One removable carrier for the pumps and battery on a wearer's left thigh, about 2.2 kg in all, shaken at every step.

Datum: the outer face of two mounting blocks. Positions are given as rearward / outward / below the hip axle, in mm.
- Blocks: M4 screws at −8 and 1 rearward, 146 and 281 below.
- Two screw heads, 9.5 wide, stand 0.8 proud at 0 rearward, 170 and 204 below.
- Four pumps: front-mounted on a face at 75 / 33 out, 158, 205, 252 and 299 below. Cans 37 diameter; M3 screws with 9 mm washers, 17 off axis both ways, on one diagonal. Their nozzles must find fixed seats in an air rail.
- Air rail: M3 threads at 11.5 rearward, 181.5 and 275.5 below.
- Battery: upright stick, 30 × 300, at 6 / 56; its cup hangs beneath by M3 screws at 20.5 / 41.5 and 70.5.
- Valve: on top at 36 / 23, M3 threads 19 apart.

Two a year.

Everything here hangs on three directions: pumps face forward, the battery stands upright, and the blocks lie against the thigh. One folded sheet gives all three, so I use 3 mm 5052-H32, cut by laser and bent to a 4 mm inside radius.

The web screws to the blocks. A rear flange, reaching 59 mm out, takes the pumps. Top and bottom flanges reach 78 mm out; the battery passes through a 31 mm hole in each, so they steady it at two heights about 200 mm apart. The rear flange stops short of both, which keeps the bends apart.

The pumps must seat in the rail before they are tightened. Their can holes are 38.5 mm and their screw holes 4.5 mm, which lets each one shift by 0.75 mm. Between can holes 8.5 mm of sheet remains. Two 12 mm holes clear the proud screw heads, so the web lies flat on its blocks.

The part in FreeCAD (millimetres):

```python
"""Left pump tray.

Origin on the hip axle's line, in the middle of the thigh; x to the rear, z up. The tray is drawn for the right thigh and mirrored at the end,
so outward is -y in the result, and the blocks' outer face lies at y = -91.
"""

import FreeCAD as App
import Part
from FreeCAD import Vector

LEG_HALF = 80
BAR_T = 6
CLEAR = {3: 3.4, 4: 4.5, 5: 5.5, 6: 6.6}
LEG_BAND_SCREWS = (-17, 17)
THIGH_BAND_Z = -187
TRAY_BLOCK_T = 8
TRAY_BLOCK_ZS = (-146, -281)
TRAY_SCREW_XS = (-8, 1)
TRAY_T, TRAY_R, TRAY_Y = 3, 4, LEG_HALF + BAR_T / 2 + TRAY_BLOCK_T
TRAY_HEAD_HOLE = 12  # room for the heads of the thigh band's screws
TRAY_FRONT, TRAY_TOP, TRAY_BOTTOM, PUMP_X = -18, -126, -331, 75
PUMP_Y = 124
PUMP_ZS = [-158 - 47 * k for k in range(4)]
PUMP_HEAD = 44
PUMP_CAN_D = 37
PUMP_SCREW = 17
PUMP_PLAY = 1.5  # each pump finds its seat in the rail before it is screwed fast
RAIL_WALL = 8
RAIL_SCREWS = [(-9.5, -47), (-9.5, 47)]
RAIL_X = PUMP_X - PUMP_HEAD - 2 - RAIL_WALL
BATTERY_D = 30
BATTERY_AT = (6, 147)
CUP_SCREWS = [(14.5, -14.5), (14.5, 14.5)]
THIGH_VALVE_AT = (36, 114)
VALVE_SCREWS = (-9.5, 9.5)

X, Y, Z = Vector(1, 0, 0), Vector(0, 1, 0), Vector(0, 0, 1)


def bent(points, t, r, normal):
    """Section of sheet, t thick about the line through points, with square bends to the left about normal, of inside radius r."""
    ways = [(b - a).normalize() for a, b in zip(points, points[1:])]
    lefts = [normal.cross(w) for w in ways]
    middle = r + t / 2
    edges = []
    for side in (t / 2, -t / 2):
        here = points[0] + lefts[0] * side
        for k, corner in enumerate(points[1:-1]):
            centre = corner + (lefts[k] - ways[k]) * middle
            arc = [centre - n.normalize() * (middle - side) for n in (lefts[k], lefts[k] + lefts[k + 1], lefts[k + 1])]
            edges += [Part.makeLine(here, arc[0]), Part.Arc(*arc).toShape()]
            here = arc[2]
        edges.append(Part.makeLine(here, points[-1] + lefts[-1] * side))
    for end in (0, -1):
        edges.append(Part.makeLine(points[end] + lefts[end] * (t / 2), points[end] - lefts[end] * (t / 2)))
    return Part.Face(Part.Wire(Part.sortEdges(edges)[0]))


def holes(axis, d, spots, reach=TRAY_T):
    """Holes along axis; reach limits them to so far on either side of the spots."""
    return [Part.makeCylinder(d / 2, 2 * reach, spot - axis * reach, axis) for spot in spots]


THIGH_BAND_SCREWS = [(0, THIGH_BAND_Z + z) for z in LEG_BAND_SCREWS]
TRAY_SCREWS = [(x, z) for z in TRAY_BLOCK_ZS for x in TRAY_SCREW_XS]
RAIL_Z = (PUMP_ZS[0] + PUMP_ZS[-1]) / 2

mid, turn = TRAY_T / 2, TRAY_T + TRAY_R
y, edge = TRAY_Y + mid, BATTERY_AT[1] + 22

shelves = bent(
    [
        Vector(TRAY_FRONT, edge, TRAY_TOP - mid),
        Vector(TRAY_FRONT, y, TRAY_TOP - mid),
        Vector(TRAY_FRONT, y, TRAY_BOTTOM + mid),
        Vector(TRAY_FRONT, edge, TRAY_BOTTOM + mid),
    ],
    TRAY_T, TRAY_R, X,
).extrude(X * 72)
# the shelves' free corners
corners = [e for e in shelves.Edges if e.CenterOfMass.y > edge - 0.01 and e.Length < 2 * TRAY_T]
shelves = shelves.makeFillet(12, corners)

low = TRAY_BOTTOM + turn
back = bent(
    [Vector(TRAY_FRONT, y, low), Vector(PUMP_X + mid, y, low), Vector(PUMP_X + mid, PUMP_Y + 26, low)],
    TRAY_T, TRAY_R, Z,
).extrude(Z * (TRAY_TOP - TRAY_BOTTOM - 2 * turn))
part = shelves.fuse(back).removeSplitter()

cuts = holes(Y, CLEAR[4], [Vector(x, y, z) for x, z in TRAY_SCREWS])
cuts += holes(Y, TRAY_HEAD_HOLE, [Vector(x, y, z) for x, z in THIGH_BAND_SCREWS])
cuts += holes(Y, 3, [Vector(RAIL_X + x, y, RAIL_Z + z) for x, z in RAIL_SCREWS])
cuts += holes(X, PUMP_CAN_D + PUMP_PLAY, [Vector(PUMP_X + mid, PUMP_Y, z) for z in PUMP_ZS])
cuts += holes(X, 3 + PUMP_PLAY, [Vector(PUMP_X + mid, PUMP_Y + k * PUMP_SCREW, z + k * PUMP_SCREW) for z in PUMP_ZS for k in (-1, 1)])
cuts += holes(Z, BATTERY_D + 1, [Vector(*BATTERY_AT, (TRAY_TOP + TRAY_BOTTOM) / 2)], reach=TRAY_TOP - TRAY_BOTTOM)
cuts += holes(Z, 3, [Vector(THIGH_VALVE_AT[0] + x, THIGH_VALVE_AT[1], TRAY_TOP) for x in VALVE_SCREWS])
cuts += holes(Z, CLEAR[3], [Vector(BATTERY_AT[0] + dx, BATTERY_AT[1] + dy, TRAY_BOTTOM) for dx, dy in CUP_SCREWS])
part = part.cut(cuts)

result = part.mirror(Vector(0, 0, 0), Y)
Part.show(result)
```
